Two of these parts sit between the steel cheeks of a folding exercise machine, whose inner faces are 70 mm apart: one stops the mast when it is folded back, and the other is the catch for a 3 mm thick latch hook. The mast's rounded nose meets the stop at mid-length, only 46 mm from the hinge, so 300 N on the folded handlebar, 1.14 m from the hinge, arrives as 7,400 N. The yearly need is 40,000, for use indoors.

A round bar suits both jobs: the mast can meet it at any angle, and a hook can slide over it. It is sawn to 70 mm and welded to the cheeks at both ends, with no machining.

The stop sets the diameter. With welded ends, the bar bends with 7,400 x 70 / 8 = 65 Nm. A 16 mm bar then sees 161 MPa, and 322 MPa if the cheeks gave its ends no support at all. Both are below the 355 MPa yield of S355. A 12 mm bar would see 382 MPa even with welded ends, and would stay bent.

The catch gets the same bar, so the shop saws a single length. Powder coating follows with the frame.

The part in OpenSCAD (millimetres):

```openscad
// Stop rod.

$fn = 96;

beam_tube_w = 70;
stop_bar_d = 16;
beam_half = beam_tube_w / 2;

start = -beam_half;
end = beam_half;

translate([0, 0, start])
    cylinder(d = stop_bar_d, h = end - start);
```
